The swing-aside clamp beam of a sheet metal shear is locked in its working place by this hand-turned part, 200 a year. Measured down from the top of a steel bracket, it passes an M12 thread 19 mm long and then a beam tongue lying from 21 to 33 mm, with a reamed 10 mm hole; it must draw the tongue the last bit home against a stop, hold it without shake, and free it when backed out while staying in its thread. A bought star knob with an M10 bush 18 mm deep goes on top, and clamping sheet loads the beam with 1.6 kN at 847 mm from its hinge: if the latch takes half of that moment, over the 83 mm down to the hinge's lower bush, the tongue pushes sideways with about 8 kN, a share still to be tested.

Drawing home and holding without shake need two shapes on one point. The screw is turned from 42CrMo4.

- A cone widens from 6 to 9.96 mm over 3.5 mm. It enters a hole that is up to 2 mm out of line and pulls the tongue across.
- The plain shank behind it, 9.96 mm, then fits the reamed hole with 0.04 mm of play and fills 6.5 mm of the tongue.
- At the assumed 8 kN, the shank bends with 8 kN × 5.25 mm / 97 mm³ = about 430 MPa, which calls for quenched and tempered steel.
- A 16 mm stem, 24 mm long, seats on the bracket's top and fixes the depth. The tip then stops 2 mm short of the tongue's underside.
- Six and a half turns lift the tip 11.4 mm, 1.4 mm clear of the tongue, with thread still engaged.
- The knob screws down to the shoulder of an M10 stud.

The model, in build123d:

```python
"""Latch screw. Origin: the tip of its dog point. The knob is run up to the stud's shoulder with thread locker."""

from build123d import *

RELIEF = {8: (6, 2.5), 10: (7.7, 3), 12: (9.4, 3.5), 16: (13, 4), 30: (27.7, 4)}  # DIN 76 thread reliefs: diameter, width
RUN = 0.04
KNOB_STUD = 16
LATCH_STEM_D = 16
LATCH_STEM_L = 24
LATCH_HOLE = 10
LATCH_DOG_L = 12
LATCH_THREAD_L = 19
LATCH_DOG_D, LATCH_TIP_D, LATCH_CONE_L = LATCH_HOLE - RUN, 6, 3.5  # its cone draws the tongue home, and its shank fits the reamed hole
X = Vector(1, 0, 0)
Z = Vector(0, 0, 1)
UP = (Align.CENTER, Align.CENTER, Align.MIN)
DOWN = (Align.CENTER, Align.CENTER, Align.MAX)
CORNER = (Align.MIN, Align.MIN, Align.MIN)


def toward(at, z_way, x_way=None):
    return Plane(origin=at, x_dir=x_way, z_dir=z_way).location


def step(d, start, end, lead_in=0):
    """A length of a turned piece along z, chamfered at its end."""
    sense = Z if end > start else -Z
    with Locations(toward((0, 0, start), sense, X)):
        Cylinder(d / 2, abs(end - start) - lead_in, align=UP)
    if lead_in:
        with Locations(toward((0, 0, end), sense, X)):
            Cone(d / 2, d / 2 - lead_in, lead_in, align=DOWN)


def groove(d, start, width):
    """A turned groove or thread relief along z, down to that diameter."""
    with BuildSketch(Plane.XZ, mode=Mode.PRIVATE) as section:
        with Locations((d / 2, start)):
            Rectangle(10, width, align=CORNER[:2])
    revolve(section.sketch, Axis.Z, mode=Mode.SUBTRACT)


def relief(m, shoulder, sense=1):
    """The groove in which a thread along z ends at its shoulder."""
    d, width = RELIEF[m]
    groove(d, min(shoulder, shoulder + sense * width), width)


shoulder = LATCH_DOG_L + LATCH_THREAD_L
collar = shoulder + LATCH_STEM_L
with BuildPart() as part:
    Cone(LATCH_TIP_D / 2, LATCH_DOG_D / 2, LATCH_CONE_L, align=UP)
    step(LATCH_DOG_D, LATCH_CONE_L, LATCH_DOG_L)
    step(12, shoulder, LATCH_DOG_L, (12 - LATCH_DOG_D) / 2)
    step(LATCH_STEM_D, shoulder, collar)
    step(10, collar, collar + KNOB_STUD, 1)
    relief(12, shoulder, -1)
    relief(10, collar)

result = part.part
```
